Design the rear half of a toy robot's right forearm, a clear blue cannon with four muzzles that ends about 67 mm below its collar and must survive a 0.75 m fall and a child lifting the 4 N toy by it. From the collar's top and the parting plane, the arm's elbow tube is 16.4 mm across, enters 21 mm deep and has, 11 mm down, a round pocket of 7.55 mm whose floor lies 1.4 mm behind the parting, with a screw hole through it. The front half brings pilot holes for 2.3 mm tapping screws there and 51.5 mm down, the upper one in a boss that ends 1.4 mm ahead of the parting, the lower one in a 4.8 mm boss that ends 1 mm ahead of the parting, with their floors 13.7 and 9.6 mm ahead of it, and four 1.75 mm locating holes, 12.3 mm either side of centre, 8.5 and 32 mm down.

A clear part that gets dropped calls for the clear grade of ABS, injection moulded in a polished tool and gated on the collar. Walls are about 1.5 mm, and the muzzles are hollow, so that no thick lump sinks or clouds. The long corners of the muzzles' cores are rounded by 1.5 mm, which leaves 1.5 mm of wall; square ones would leave only 0.9 mm, just where a dropped cannon lands. The flanks of the whole muzzle at the rear run straight from its widest, 5 mm behind the parting, down into the grooves, with 1 degree of draft. A fully round muzzle would be undercut by 0.1 mm a side where it meets its neighbours, and would scrape on its way out of the cavity.

The elbow tube lies in two half seats of 16.44 mm: the collar, and a rib 1.4 mm thick whose top is 19 mm further down. That distance takes the bending when the toy is lifted by the cannon. The upper screw tube reaches into the tube's pocket and presses on its floor, so one 2.3 x 10 mm screw closes the forearm and stops it turning or sliding off.

The lower screw well ends in a cup round the front boss and takes a 2.3 x 6 mm screw. Four pegs, 1.6 mm across and 2 mm long, line up the long seam, where a step would show through clear plastic.

CAD program (CadQuery, mm):

```python
"""Cannon rear. The collar's top lies at z = -19 and the muzzles point down; the parting is y = 0, and this half lies at y > 0."""

import math
import cadquery as cq

THIN_WALL = 1.5
RIB = 1.4
DRAFT = 1
PIN_DRAFT = 0.6
PLAY = 0.1
RUNNING_PLAY = 0.15
FOREARM_TOP = -19
ELBOW_D = 16.4
ELBOW_END, ELBOW_SEAT_Z, ELBOW_PLAY = -40, -38, 0.04  # the tube lies in the forearm's collar and in a rib at its end
MUZZLE_D, MUZZLE_PITCH_R, MUZZLE_END = 8.4, 5, -85.5
MUZZLE_CORNER = 1.5  # radius of the long corners of the room in the muzzles
SEAM_PEGS, SEAM_PEG = [(s * 12.3, z) for s in (-1, 1) for z in (-27.5, -51)], (1.6, 2)  # places; diameter and length
ELBOW_SCREW = 2.3
FOREARM_SCREW = 2.3
SCREW_SEAT = 1.4  # plastic under a screw's head
CANNON_POSTS = [(0, -70.5, 1)]
ELBOW_POSTS, ELBOW_STACK = [(0, -30, SCREW_SEAT)], 2 * SCREW_SEAT  # a forearm's upper screw passes through the elbow tube and clamps it

# Planes for (radius, height) profiles; the seams of the turned faces lie in the other half
AXIAL = cq.Plane((0, 0, 0), (0, -1, 0), (-1, 0, 0))
SIDEWAYS = cq.Plane((16, 0, -37), (0, -1, 0), (0, 0, 1))


def post(x, z, y0, y1, d, draft=PIN_DRAFT):
    """A round post or pin along y: d across at y0, and widening by the draft toward y1."""
    base, way, length = cq.Vector(x, y0, z), cq.Vector(0, y1 - y0, 0), abs(y1 - y0)
    if draft:
        solid = cq.Solid.makeCone(d / 2, d / 2 + length * math.tan(math.radians(draft)), length, base, way)
    else:
        solid = cq.Solid.makeCylinder(d / 2, length, base, way)
    return cq.Workplane(obj=solid)


def turned(profile, plane=AXIAL):
    """A (radius, height) profile turned about an axis in the parting."""
    return cq.Workplane(plane).polyline(profile).close().revolve(360, (0, 0), (0, 1))


def boss_d(screw):
    return round(2.1 * screw, 1)


def well_d(screw):
    return round(1.9 * screw + 0.6, 1)


lean = math.tan(math.radians(DRAFT))
pin_lean = math.tan(math.radians(PIN_DRAFT))

# The skin: barrel and cannon
skin = (
    cq.Workplane(AXIAL)
    .moveTo(0, FOREARM_TOP + 0.3)
    .lineTo(11.3, FOREARM_TOP)
    .lineTo(13.4, -20.8)
    .lineTo(14.6, -24)
    .lineTo(14.2, -24.5)
    .lineTo(14.9, -25)
    .spline([(16, -33), (16.2, -42), (15.8, -50), (14.8, -54.5)], includeCurrent=True)
    .lineTo(13.8, -55.2)
    .threePointArc((13.8, -60), (13.2, -66.3))
    .lineTo(11.9, -67)
    .threePointArc((11.7, -72), (10.8, -77.3))
    .lineTo(0, -78.3)
    .close()
    .revolve(360, (0, 0), (0, 1))
)

# A disc that stands out on each side
disc = turned([(0, -2.4), (8.2, -2.4), (7.7, 2.3), (6.8, 3.2), (0, 3.7)], SIDEWAYS)
skin = skin.union(disc).union(disc.mirror("YZ"))

# The cannon's four barrels. The whole one has straight, drafted flanks below its widest, so that it leaves the cavity.
half = MUZZLE_D / 2
root = half + MUZZLE_PITCH_R * lean
cluster = (
    cq.Sketch()
    .parray(MUZZLE_PITCH_R, 0, 360, 4)
    .circle(half)
    .reset()
    .circle(MUZZLE_PITCH_R)
    .polygon([(-root, 0), (root, 0), (half, MUZZLE_PITCH_R), (-half, MUZZLE_PITCH_R), (-root, 0)])
    .clean()
)
muzzles = (
    cq.Workplane("XY", origin=(0, 0, MUZZLE_END - 2))
    .placeSketch(cluster)
    .extrude(12)
    .intersect(turned([(0, -70), (10, -70), (10, MUZZLE_END + 0.4), (0, MUZZLE_END - 0.6)]))
)
skin = skin.union(muzzles)

# The room inside the barrel, the cannon and the discs
room = (
    cq.Workplane(AXIAL)
    .moveTo(0, -20.5)
    .lineTo(10.8, -20.9)
    .lineTo(12.5, -23)
    .spline([(14.3, -32), (14.6, -42), (14.2, -49.5), (12.2, -54.3)], includeCurrent=True)
    .lineTo(11.8, -64.9)
    .lineTo(10.3, -65.8)
    .lineTo(9.4, -75.9)
    .lineTo(0, -76.7)
    .close()
    .revolve(360, (0, 0), (0, 1))
)
disc_room = turned([(0, -5.4), (8.2 - THIN_WALL, -5.4), (7.7 - THIN_WALL - 0.2, 3.7 - THIN_WALL - 1.2), (0, 3.7 - THIN_WALL)], SIDEWAYS)
room = room.union(disc_room).union(disc_room.mirror("YZ"))

# The rib at the elbow tube's end, and the tube's seat
rib = (
    cq.Workplane("YZ")
    .polyline([
        (-1, ELBOW_SEAT_Z - RIB + 16 * pin_lean),
        (17, ELBOW_SEAT_Z - RIB - 2 * pin_lean),
        (17, ELBOW_SEAT_Z + 2 * pin_lean),
        (-1, ELBOW_SEAT_Z - 16 * pin_lean),
    ])
    .close()
    .extrude(20, both=True)
)
r = (ELBOW_D + ELBOW_PLAY) / 2
elbow = turned([(0, ELBOW_END - 1), (r, ELBOW_END - 1), (r, FOREARM_TOP + 1), (0, FOREARM_TOP + 2)])
room = room.cut(rib).union(elbow)

# The room in the muzzles. Its long corners are rounded, which keeps the wall to the round outside.
narrow = MUZZLE_D / 2 - THIN_WALL - 0.3
reach = MUZZLE_PITCH_R + MUZZLE_D / 2 - THIN_WALL - 0.4
k = MUZZLE_CORNER * (1 - math.sqrt(0.5))
x0, x1 = reach - narrow * lean, narrow - reach * lean
muzzle_room = (
    cq.Workplane("XY", origin=(0, 0, -90))
    .moveTo(0, -2.5)
    .lineTo(reach + 2.5 * lean, -2.5)
    .lineTo(x0 + MUZZLE_CORNER * lean, narrow - MUZZLE_CORNER)
    .threePointArc((x0 - k, narrow - k), (x0 - MUZZLE_CORNER, narrow))
    .lineTo(narrow - narrow * lean, narrow)
    .lineTo(x1 + MUZZLE_CORNER * lean, reach - MUZZLE_CORNER)
    .threePointArc((x1 - k, reach - k), (x1 - MUZZLE_CORNER, reach))
    .lineTo(0, reach)
    .close()
    .extrude(20)
    .mirror("YZ", union=True)
)
muzzle_ends = (
    cq.Workplane("YZ")
    .polyline([
        (-4, MUZZLE_END + THIN_WALL - 4 * lean),
        (9, MUZZLE_END + THIN_WALL + 9 * lean),
        (9, -74 - 9 * lean),
        (-4, -74 + 4 * lean),
    ])
    .close()
    .extrude(10, both=True)
)
room = room.union(muzzle_room.intersect(muzzle_ends))

# All that lies across the parting
beyond = cq.Workplane("XY").box(400, 100, 500, centered=False).translate((-200, -100, -150))
room = room.union(beyond, clean=False)

# A well reaches across the parting and ends in a cup that locates its boss, unless a stack of pieces is clamped between the two
posts, wells = [], []
for x, z, depth in CANNON_POSTS:
    cup = post(x, z, -depth, -depth - 2, boss_d(FOREARM_SCREW) + RUNNING_PLAY, 3)
    posts.append(post(x, z, -depth - 1, 70, well_d(FOREARM_SCREW) + 2.4).cut(cup))
    y = SCREW_SEAT - depth
    wells.append(post(x, z, y, 70, well_d(FOREARM_SCREW)).union(post(x, z, y - SCREW_SEAT - 0.5, y + 1, FOREARM_SCREW + 0.2, 0)))
for x, z, depth in ELBOW_POSTS:
    posts.append(post(x, z, ELBOW_STACK - depth, 70, well_d(ELBOW_SCREW) + 2.4))
    y = ELBOW_STACK - depth + SCREW_SEAT
    wells.append(post(x, z, y, 70, well_d(ELBOW_SCREW)).union(post(x, z, y - SCREW_SEAT - 0.5, y + 1, ELBOW_SCREW + 0.2, 0)))

# Bosses along the forearm's seam, with pegs
d, length = SEAM_PEG
for x, z in SEAM_PEGS:
    posts.append(post(x, z, PLAY, 16, d + 2.2).union(post(x, z, -length, 1, d, 0)))

for p in posts:
    room = room.cut(p, clean=False)

# The half shell: its skin, less what the core forms from the parting, less what the cavity forms from outside
result = skin.cut(room, clean=False)
for well in wells:
    result = result.cut(well, clean=False)
```
